Three keys and a display sit on top of a mower that lives in the rain. This part is the soft skin over them, and the only barrier between a wet finger and the switches.

It lies in a flat well, 82 x 78 mm with 6 mm corners and about 5 mm deep, in a rigid ASA cover. Toward the rear the well opens into a drain strip 1.3 mm above its floor, and water should run off onto that strip. From the well's centre, 13 mm holes for the keys lie at x = -22, 0 and 22, y = -15. The buttons of the switches begin 9.5 mm below the well's floor. A display window, 58 x 26 mm and 1.2 mm thick, is glued to the same floor at y = 13 and must show fully. Its moulding gate may leave a stub in the middle of the edge nearest the keys; 0.8 mm from that edge must stay free for it. Keys should be found by touch and work with a light press. Sun and cold are part of the job. One per mower, 50,000 yearly.

One sheet with the keys moulded in leaves no gap round a button for water to enter. TPU is soft enough to flex there and tough enough for fingernails and grit.

The sheet is 81 x 77 mm and 1.5 mm thick. That puts its surface 0.2 mm above the drain strip and leaves 0.5 mm all round. It is glued down, and an opening of 58.4 x 26.4 mm frames the window.

Each key is a low dome, 14 mm across, that rises 0.8 mm above the sheet, so a finger finds it. From below, a ring-shaped hollow thins the material to about 0.8 mm. This web does the flexing, and the rest of the sheet stays still on its glue. The hollow is 12.8 mm wide and lies within the 13 mm hole, so the cover doesn't block it.

A plunger under each key, 4.4 mm thick, reaches down 9.5 mm to its switch. It tapers by 2 degrees so that it leaves the mould.

The part in CadQuery (millimetres):

```python
"""Keypad."""

import math
import cadquery as cq

GATE_SINK = 0.8  # depth of the pocket that takes the stub of a neighbour's gate
GUTTER_Z = 276.3
KEYPAD_Y, KEYPAD_W, KEYPAD_L, KEYPAD_Z = 186, 82, 78, GUTTER_Z + 0.2
KEYS, KEYS_Y = (-22, 0, 22), 171
WELL_GAP = 0.5
DISPLAY_Y, DISPLAY_W, DISPLAY_L = 199, 58, 26
KEY_BOARD_Z = 258.4
BOARD_T = 1.6


def oblong(w, l, r, start, end, x=0, y=0):
    """A block with rounded upright edges, from start to end along z."""
    return (
        cq.Workplane("XY", origin=(x, y, start))
        .rect(w, l)
        .extrude(end - start)
        .edges("|Z")
        .fillet(r)
    )


def turned(profile):
    """A profile of corners (r, z) revolved about z."""
    return cq.Workplane("XZ").polyline(profile).close().revolve(360, (0, 0), (0, 1))


key = turned([(0, 1), (7, 1), (7, 1.5), (5, 2.3), (0, 2.3)]).faces(">Z").edges().fillet(3)
web = turned([(2, 0), (6.4, 0), (6.3, 0.85), (4.8, 1.5), (2.1, 1.5)])
plunger_end = KEY_BOARD_Z + BOARD_T + 5.5 - KEYPAD_Z + 1.5
plunger_r = 4.4 / 2 - (2 - plunger_end) * math.tan(math.radians(2))
plunger = turned([(0, 2), (4.4 / 2, 2), (plunger_r, plunger_end), (0, plunger_end)])

pad = oblong(KEYPAD_W - 2 * WELL_GAP, KEYPAD_L - 2 * WELL_GAP, 6 - WELL_GAP, 0, 1.5)
for x in KEYS:
    place = (x, KEYS_Y - KEYPAD_Y, 0)
    pad = pad.union(key.translate(place))
    pad = pad.cut(web.translate(place))  # the web that flexes
    pad = pad.union(plunger.translate(place))  # plunger
pad = pad.cut(oblong(DISPLAY_W + 0.4, DISPLAY_L + 0.4, 1.2, -1, 3, 0, DISPLAY_Y - KEYPAD_Y))
pad = pad.cut(oblong(8, 2 * GATE_SINK, 0.5, -1, 1, 0, DISPLAY_Y - KEYPAD_Y - DISPLAY_L / 2))  # room for the stub of the window's gate

result = pad
```
